The housing of a benchtop scanner needs its top closed, 40 a year, and the lock of its sloping front hood has to hang there and stand a 200 N pull up the slope. With depths from the fascia and heights from the bench, the top is at 686; the side walls are 524 apart inside, each with an M4 screw at depth 291, height 675; a bulkhead stands at depth 445, with the mains wiring behind it and flanges along the side walls back to 480 and up to height 672; its top flange under the roof has M4 nuts at depth 469, at 0 and 200 each side of centre; the rear cover's inner face is at 568.5, with M4 screws at 0 and 220 each side, height 673. The hood leans back 20 degrees, and its sliders come inward to 225 from centre. The lock's two M4 screws lie 34 each side, at depth 248 and height 646, and its tongue pulls 15 mm ahead of its mounting face.

I bend it from one 2 mm sheet: a flat top with flanges at the sides and rear, and a front lip for the lock. Nuts pressed into the 25 mm flanges take the wall and rear-cover screws, so nothing has to be held from inside.

Between the side bends the flat is 516 mm wide. If it kept that width past the ends of the side flanges, a 4 mm slot would stay open along each wall, 15 mm long in front and 128 mm long behind, over the mains wiring. So the flat is 523 mm wide at those places, and reaches back to depth 568 at the rear corners, which leaves 0.5 mm to the walls and the rear cover. Relief slits part it from the ends of the bends. They leave six openings of 2 x 4 mm, two of them behind the bulkhead.

The lip is 61 mm long and turned down by 70 degrees, which makes it parallel to the hood. A pull on the hood then runs along the lip and bends it out of its plane only through the tongue's offset. To mid-sheet that is 200 N x 16 mm = 3.2 N m; on a 90 mm wide strip, 3,200 / (90 x 2² / 6) = 53 MPa.

The pull also lifts the front edge of the flat top, with 200 N x cos 20° = 188 N. The lip carries this edgewise toward the walls, at 200 x 524 / 4 / (2 x 61² / 6) = 21 MPa, but the last 42 mm on each side are flat sheet alone. The tongue's line is 223 mm ahead of the bulkhead's screws and the wall screws are 178 mm ahead of them, so each wall holds 188 x 223 / 178 / 2 = 118 N. Over 42 mm that is 5.0 N m; on a strip 68 mm wide, 4,960 / (68 x 2² / 6) = 109 MPa. This is the roof's weakest place, and it holds: the sheet is DC01 steel, which yields from 140 MPa.

The lip is 440 mm wide and clears the sliders by 5 mm a side. It also has a 12 mm hole for the lock's lead and a 4.5 mm hole for an earth stud. Powder coat finishes it.

The part in build123d (millimetres):

```python
"""Roof."""

from math import cos, radians, sin, tan
from types import SimpleNamespace as Sizes
from build123d import *

RIGHT, BACK, UP = Vector(1, 0, 0), Vector(0, 1, 0), Vector(0, 0, 1)
FRONT = -BACK
DOWN = -UP
BELOW = (Align.CENTER, Align.CENTER, Align.MAX)
CLEAR = {3: 3.4, 4: 4.5, 5: 5.5, 6: 6.6, 8: 9}
COARSE_M4, CLINCH_HOLE = 4.8, 5.4  # clearance where a bend's tolerance adds to the laser's; hole for a self-clinching M4 nut


def mirrored(*points):
    return [(way * x, y, z) for x, y, z in points for way in (1, -1)]


def grid(xs, ys, z):
    return [(x, y, z) for x in xs for y in ys]


def pair(half, middle=0):
    return middle - half, middle + half


HALF_W = 265
DEPTH = 570
TOP = 686
WALL_T, PANEL_T, SKIN_T = 3, 2, 1.5
INNER = HALF_W - WALL_T
BULKHEAD_Y = 445
REAR_Y = DEPTH - SKIN_T
ROOF_SCREWS, ROOF_FLANGE = [(291, 675)], 25
ROOF_GAP, ROOF_SLIT = 0.5, 2  # from the flat to the walls and the rear cover; relief beside the bends
ROOF_TOP_SCREWS = grid((-200, 0, 200), (469,), TOP)
REAR_LOW_SCREWS, REAR_TOP_SCREWS = (grid((-220, 0, 220), (DEPTH,), z) for z in (46, 673))
LEAN = 20
HOOD = Plane(origin=(0, 3, 107), x_dir=RIGHT, z_dir=(0, -cos(radians(LEAN)), sin(radians(LEAN))))
ROOF_N, ROOF_LIP = -46, 61
LOCK = Sizes(s=590, n=-31, w=90, h=30, t=30)
LOCK_SCREWS = mirrored((34, LOCK.s, ROOF_N))
LOCK_LEAD, ROOF_EARTH = (62, LOCK.s, ROOF_N), (-150, 582, ROOF_N - PANEL_T)


def on_hood(x, s, n):
    return HOOD.from_local_coords((x, s, n))


def slope(n, z):
    """y and z where the plane n of the hood crosses the height z."""
    return HOOD.origin.Y + (z - HOOD.origin.Z) * tan(radians(LEAN)) - n / cos(radians(LEAN)), z


def bore(points, way, d, depth):
    """Round holes into the face that looks along way."""
    with Locations(*[Plane(origin=p, z_dir=way) for p in points]):
        Cylinder(d / 2, depth, align=BELOW, mode=Mode.SUBTRACT)


def pierce(points, way, d, reach=8):
    """Holes through a sheet at or just behind the points."""
    bore([Vector(p) + way * reach for p in points], way, d, 2 * reach)


def block(xs, ys, zs, mode=Mode.ADD):
    spans = [sorted(span) for span in (xs, ys, zs)]
    with Locations(tuple(low for low, _ in spans)):
        Box(*(high - low for low, high in spans), align=(Align.MIN,) * 3, mode=mode)


def setback(t, angle=90):
    """From the outside corner to the start of the bend; inside radii equal the thickness."""
    return 2 * t * tan(radians(angle / 2))


def flange(start, end, out, up, t, height, angle=90, tip=None):
    """Bends a flange onto the edge start-end of a sheet's outer face. out leads off the sheet, up to the side where the flange rises.
    height and the corners (along, high) of a shaped tip count from the outside corner."""
    start, end = Vector(start), Vector(end)
    along, length, root = (end - start).normalized(), (end - start).length, setback(t, angle)
    revolve(Face(Wire.make_polygon([start, end, end + up * t, start + up * t])), Axis(start + up * 2 * t, out.cross(up)), angle)
    rise, inward = out * cos(radians(angle)) + up * sin(radians(angle)), up * cos(radians(angle)) - out * sin(radians(angle))
    corners = [(0, root), *(tip or [(0, height), (length, height)]), (length, root)]
    extrude(Face(Wire.make_polygon([start + out * root + along * a + rise * h for a, h in corners])), t, dir=inward)


def on_walls(spots, x=HALF_W):
    return mirrored(*[(x, y, z) for y, z in spots])


x, y0, y1 = INNER - setback(PANEL_T), slope(ROOF_N, TOP)[0] + setback(PANEL_T, 90 - LEAN), REAR_Y - setback(PANEL_T)
with BuildPart() as roof:
    block(pair(x), (y0, y1), (TOP - PANEL_T, TOP))
    flange((-220, y0, TOP), (220, y0, TOP), FRONT, DOWN, PANEL_T, ROOF_LIP, 90 - LEAN)
    flange((-x + 6, y1, TOP), (x - 6, y1, TOP), BACK, DOWN, PANEL_T, ROOF_FLANGE)
    for way in (1, -1):
        flange((way * x, 281, TOP), (way * x, BULKHEAD_Y - 5, TOP), RIGHT * way, DOWN, PANEL_T, ROOF_FLANGE)
        edge = way * (INNER - ROOF_GAP)  # past the side flange the flat itself closes the top, out to the wall
        block((way * x, edge), (y0, 281 - ROOF_SLIT), (TOP - PANEL_T, TOP))
        block((way * (x - 6 + ROOF_SLIT), edge), (BULKHEAD_Y - 5 + ROOF_SLIT, REAR_Y - ROOF_GAP), (TOP - PANEL_T, TOP))
    pierce(on_walls(ROOF_SCREWS), RIGHT, CLINCH_HOLE)
    pierce(ROOF_TOP_SCREWS, UP, COARSE_M4)
    pierce(REAR_TOP_SCREWS, BACK, CLINCH_HOLE)
    pierce([on_hood(*p) for p in (*LOCK_SCREWS, ROOF_EARTH)], HOOD.z_dir, CLEAR[4])
    pierce([on_hood(*LOCK_LEAD)], HOOD.z_dir, 12)

result = roof.part
```
